A 150 g laser scanner has to look over a drone's propellers. This bracket lifts it above the floor of a trough in the top cover.

- The scanner's underside lies 69 mm above the floor, centred 143 mm ahead of the aircraft's vertical axis. Its base is 82 mm across, with four M3 threads, 6 mm deep, on 56 mm (sideways) × 24 mm.
- The floor has four M3 screws coming up, 20 mm either side of the centreline, 102 and 152 mm ahead of the axis. They reach 10.7 mm above the floor, and a lock nut takes 4 mm.
- Ridges in the floor begin 28.8 mm either side of the centreline.
- Two 2.5 mm leads rise on the centreline, 130 mm ahead of the axis, into the scanner.
- Hard landings reach 6.4 g; rotor vibration is constant.

Make 120 a year, for use outdoors.

A landing presses with only 0.15 kg × 63 m/s² = 9 N, so strength is easy. The bracket must be stiff against sway, and light so high up.

Two side frames, 4 mm thick, stand over the screw rows. Each has two legs joined by a cross of 3 mm braces, and a third cross ties the rear legs against sideways sway. A solid block would do the same with far more mass. The scanner sits 16 mm ahead of the feet's middle, so the legs lean 8 mm forward to meet it.

The soles are 8 mm wide, which keeps them off the floor's ridges, and 5 mm thick, which leaves thread for the lock nuts. On top is a 4 mm plate, 72 mm across, with a window in the middle for the two leads.

Crosses in three planes can't be milled or moulded simply. Sintered PA12 needs neither tool nor supports for them.

The part in build123d (millimetres):

```python
"""Scanner bracket, drawn where it stands: the aircraft's vertical axis is x = y = 0, the nose points to -y, and the trough's floor lies at z = 698."""

import math
from build123d import *

CLEAR = {3: 3.4, 4: 4.5, 5: 5.3, 6: 6.4}  # clearance holes
SIDES = (1, -1)


def four(x, y):
    return [(x, y), (-x, y), (-x, -y), (x, -y)]


CHANNEL_Z = 698
SCANNER_Y, SCANNER_Z, SCANNER_PITCH = -143, 767, (28, 12)
SCANNER_BASE = (82, 24)
TRESTLE_X, TRESTLE_T, TRESTLE_FOOT, TRESTLE_LEGS, TRESTLE_LEAN = 20, 4, (-152, -102), (-145, -109), 8
TRESTLE_SOLE, BRACE = (8, 5), 3


def sides(points):
    """Each side of an anticlockwise polygon: its inward normal and its distance from the origin."""
    normals = [Vector(a[1] - b[1], b[0] - a[0]).normalized() for a, b in zip(points, [*points[1:], points[0]])]
    return [(n, n.dot(Vector(p))) for n, p in zip(normals, points)]


def inset(points, by):
    """The polygon with its sides moved inward, all alike or each by its own amount."""
    lines = [(n, c + (by[k] if isinstance(by, list) else by)) for k, (n, c) in enumerate(sides(points))]
    return [((c * n.Y - d * m.Y) / m.cross(n).Z, (d * m.X - c * n.X) / m.cross(n).Z) for (m, c), (n, d) in zip([lines[-1], *lines], lines)]


def rounded(points, radii):
    """A polygon with round corners, as a face."""
    arcs = []
    for k, b in enumerate(map(Vector, points)):
        u, v = (Vector(points[k - 1]) - b).normalized(), (Vector(points[(k + 1) % len(points)]) - b).normalized()
        r, half = radii[k] if isinstance(radii, list) else radii, math.acos(u.dot(v)) / 2
        arcs.append((b + u * r / math.tan(half), b + (u + v).normalized() * (r / math.sin(half) - r), b + v * r / math.tan(half)))
    return Face(Wire([e for a, b in zip(arcs, [*arcs[1:], arcs[0]]) for e in (Edge.make_three_point_arc(*a), Edge.make_line(a[2], b[0]))]))


front, back = TRESTLE_LEGS
low, high = CHANNEL_Z + TRESTLE_T - 1, SCANNER_Z - TRESTLE_T + 1
corners = [(front, low), (back, low), (back - TRESTLE_LEAN, high), (front - TRESTLE_LEAN, high)]
with BuildPart() as bracket:
    for side in SIDES:
        with BuildSketch(Plane.YZ.offset(side * TRESTLE_X)):  # two legs and a cross
            Polygon(*corners, align=None)
            middle = ((front + back - TRESTLE_LEAN) / 2, (low + high) / 2)
            for a, b in zip(corners, [*corners[1:], corners[0]]):
                add(rounded(inset([a, b, middle], [TRESTLE_T, BRACE / 2, BRACE / 2]), 1), mode=Mode.SUBTRACT)
        extrude(amount=TRESTLE_T / 2, both=True)
        with BuildSketch(Plane.XY.offset(CHANNEL_Z)):
            SlotCenterPoint((side * TRESTLE_X, sum(TRESTLE_FOOT) / 2), (side * TRESTLE_X, TRESTLE_FOOT[0]), TRESTLE_SOLE[0])
            with Locations(*[(side * TRESTLE_X, y) for y in TRESTLE_FOOT]):
                Circle(CLEAR[3] / 2, mode=Mode.SUBTRACT)
        extrude(amount=TRESTLE_SOLE[1])
    tall = math.hypot(TRESTLE_LEAN, high - low)
    with BuildSketch(Plane((0, back - (TRESTLE_LEAN + TRESTLE_T) / 2, (low + high) / 2), (1, 0, 0), (0, low - high, -TRESTLE_LEAN))):  # cross between the rear legs
        for side in SIDES:
            SlotCenterPoint((0, 0), (side * TRESTLE_X, tall / 2 - BRACE), BRACE)
    extrude(amount=BRACE / 2, both=True)
    with BuildSketch(Plane((0, SCANNER_Y, SCANNER_Z))):
        Circle(SCANNER_BASE[0] / 2 - 5)
        with Locations((0, 8)):
            RectangleRounded(26, 46, 8, mode=Mode.SUBTRACT)
        with Locations(*four(*SCANNER_PITCH)):
            Circle(CLEAR[3] / 2, mode=Mode.SUBTRACT)
    extrude(amount=-TRESTLE_T)

result = bracket.part
```
